Where a round 6.6 mm power lead leaves the cable box of a servo motor, a seal must close the gap against dust and water jets, at up to 100 °C. The lead's axis lies 5 mm above the box's rim, which closes onto a flat gasket, and the wall, 2.4 mm thick at the rim, has an opening with a round crown of 4.3 mm radius about that axis and sides that spread by 3 degrees down to the rim. Inside, there is 1.6 mm at the rim, and with the draft of both faces 1.26 mm at the roof, between the wall and a cross wall that holds the lead's strain relief, and the roof is 4.9 mm above the axis; the seal is threaded on the lead before the plug is fitted, and 100,000 are made each year.

The gap is a ring 1 mm wide with a flat foot, so a moulded NBR piece with the same arch shape fills it, and the box's own screws can close it.

The neck has a crown radius of 4.45 mm and a bore of 6.3 mm. It is 0.15 mm too large outside and 0.15 mm too tight on the lead, so 1.3 mm of rubber is squeezed to 1 mm, or 23%. Its foot lies level with the rim and presses on the gasket.

A lip 1.2 mm thick stands behind the wall and keeps the grommet from being drawn out with the lead. Its radius is 5.05 mm. That overlaps the opening by 0.75 mm and is 0.15 mm more than the room under the roof, so the roof holds it down. At the rim, the lip starts 0.3 mm behind the wall's face and ends 0.1 mm short of the cross wall. At the roof, these gaps shrink to 0.04 mm and 0.02 mm, so the lip can't be thicker.

The bore is closed, with no slit that could leak.

The model, in CadQuery:

```python
"""Power grommet."""

import math
import cadquery as cq

BREAK = 0.3
BOX_H = 11.5
CABLE_H = 5
BOX_ROOF = 1.6
POWER_CABLE_D = 6.6
GROMMET_WALL, GROMMET_NECK, GROMMET_LIP, GROMMET_T, SQUEEZE = 1, 1.5, 0.8, 1.2, 0.15


def tan(angle):
    return math.tan(math.radians(angle))


def arch(radius, x, foot=0):
    """An arch round the cable, across the wall at x."""
    spread = radius + (CABLE_H - foot) * tan(3)
    return (
        cq.Workplane("YZ", origin=(x, 0, 0))
        .moveTo(radius, CABLE_H)
        .threePointArc((0, CABLE_H + radius), (-radius, CABLE_H))
        .lineTo(-spread, foot)
        .lineTo(spread, foot)
        .close()
    )


cable = POWER_CABLE_D

neck = cable / 2 + GROMMET_WALL + SQUEEZE
lip = min(neck + GROMMET_LIP, BOX_H - BOX_ROOF - CABLE_H + SQUEEZE)

result = (
    arch(neck, -BREAK)
    .extrude(GROMMET_NECK + BREAK)
    .union(arch(lip, -BREAK).extrude(-GROMMET_T))
    .faces(">X")
    .workplane(origin=(0, 0, CABLE_H))
    .hole(cable - 2 * SQUEEZE)
)
```
